On top of the transformer, a handle sets one of five voltage taps. The plate under it must lock each setting, end the swing and show which tap is chosen.

All radii are from the shaft, which is 16 mm thick; angles are from the middle setting. The settings are at 0, ±60 and ±120°.
- Below: a 56 mm round housing with three tapped M5 holes at radius 22 mm, at 60, 180 and 300°, for countersunk screws.
- Above: the handle's 24 mm foot turns on the plate. A 6 mm locking pin at radius 47 mm reaches 5.5 mm below the foot's face and lifts 6 mm. A fixed 5 mm stop pin at radius 34 mm reaches 4.5 mm below it. The pointer's tip is at radius 62.8 mm.
- The nearest bushing is 108 mm from the shaft.

The lock must still engage with the handle hard against either stop. Hands may apply 10 N m. It lives outdoors, unattended, from −25 to 40 °C. We need 500 a year.

Everything the handle needs can be cut into one flat disc, so it is laser-cut from 6 mm stainless 304, with the screw holes drilled and countersunk. The steel needs no paint, which would fill the marks and wear off under the foot.

The 6 mm thickness holds both pins without letting either come through. Five holes of 6.8 mm give the locking pin 0.4 mm of play all round.

The stop pin runs in a curved slot 5.8 mm wide, which lets it go 0.2 mm past the last setting. At the locking pin's radius that is 0.2 × 47 / 34 = 0.28 mm, less than its play, so the lock drops in even against the stop. At 10 N m the slot's end takes 10 / 0.034 = 294 N, or 294 / (5 × 4.5) = 13 MPa.

The disc is 144 mm across so that the ticks, engraved 0.3 mm deep from radius 62 to 70 mm, show beyond the pointer's tip. The countersinks start at radius 16.4 mm, clear of the handle's foot.

Five ticks alone wouldn't show which tap is chosen, as one end of the swing looks just like the other. So the digits 1 to 5 are engraved beside them, 0.3 mm deep and 5 mm high, between radius 64 and 70 mm where the pointer never covers them. They run from 1 at −120° to 5 at 120°. The rating plate's designer is asked to list the voltages against the same digits, from 10.5 kV at 1 to 9.5 kV at 5.

The model, in build123d:

```python
"""Index plate. A hole for the plunger and a numbered tick at each setting, and a slot that ends the handle's swing."""

from math import cos, degrees, radians, sin
from build123d import *

CLEAR = {4: 4.5, 5: 5.5, 8: 9, 10: 11, 12: 13.5, 16: 17.5}
TAP_ANGLE = 60
TAP_STEPS = 2
TAP_RANGE = TAP_STEPS * TAP_ANGLE
TAP_SETTINGS = range(-TAP_RANGE, TAP_RANGE + 1, TAP_ANGLE)
SHAFT_D = 16
INDEX_D, INDEX_T, INDEX_R, INDEX_SCREW_R, STOP_R, STOP_PIN = 144, 6, 47, 22, 34, (5, 20)
TICK_R, TICK_L, TICK_W, TICK_DEPTH = 66, 8, 0.7, 0.3
DIGIT_R, DIGIT_ASIDE, DIGIT_SIZE = 67, 3.5, 7  # a font of size 7 has digits 5 high
INDEX_SCREW_TURNS, INDEX_SINK_D, INDEX_PLAY, STOP_OVERRUN = (60, 180, 300), 11.2, 0.8, 0.2
PLUNGER_PIN = 6
BELOW = (Align.CENTER, Align.CENTER, Align.MAX)


def polar(radius, angle):
    return radius * cos(radians(angle)), radius * sin(radians(angle))


swing = TAP_RANGE - degrees((INDEX_PLAY / 2 - STOP_OVERRUN) / STOP_R)
with BuildPart() as part:
    with BuildSketch():
        Circle(INDEX_D / 2)
        Circle(SHAFT_D / 2 + 0.5, mode=Mode.SUBTRACT)
        with Locations(*[polar(INDEX_R, turn) for turn in TAP_SETTINGS]):
            Circle((PLUNGER_PIN + INDEX_PLAY) / 2, mode=Mode.SUBTRACT)
        with BuildLine(mode=Mode.PRIVATE):
            track = CenterArc((0, 0), STOP_R, -swing, 2 * swing)
        SlotArc(track, STOP_PIN[0] + INDEX_PLAY, mode=Mode.SUBTRACT)
    extrude(amount=INDEX_T)
    with Locations(*[(*polar(INDEX_SCREW_R, turn), INDEX_T) for turn in INDEX_SCREW_TURNS]):
        CounterSinkHole(CLEAR[5] / 2, INDEX_SINK_D / 2, counter_sink_angle=90)
    with Locations(*[Rot(0, 0, turn) * Pos(TICK_R, 0, INDEX_T) for turn in TAP_SETTINGS]):
        Box(TICK_L, TICK_W, TICK_DEPTH, align=BELOW, mode=Mode.SUBTRACT)
    with BuildSketch(Plane.XY.offset(INDEX_T)):
        for digit, turn in enumerate(TAP_SETTINGS, 1):
            with Locations(Rot(0, 0, turn) * Pos(DIGIT_R, DIGIT_ASIDE, 0) * Rot(0, 0, -90)):  # its top points outward
                Text(str(digit), DIGIT_SIZE, align=(Align.CENTER, Align.CENTER))
    extrude(amount=-TICK_DEPTH, mode=Mode.SUBTRACT)

result = part.part
```
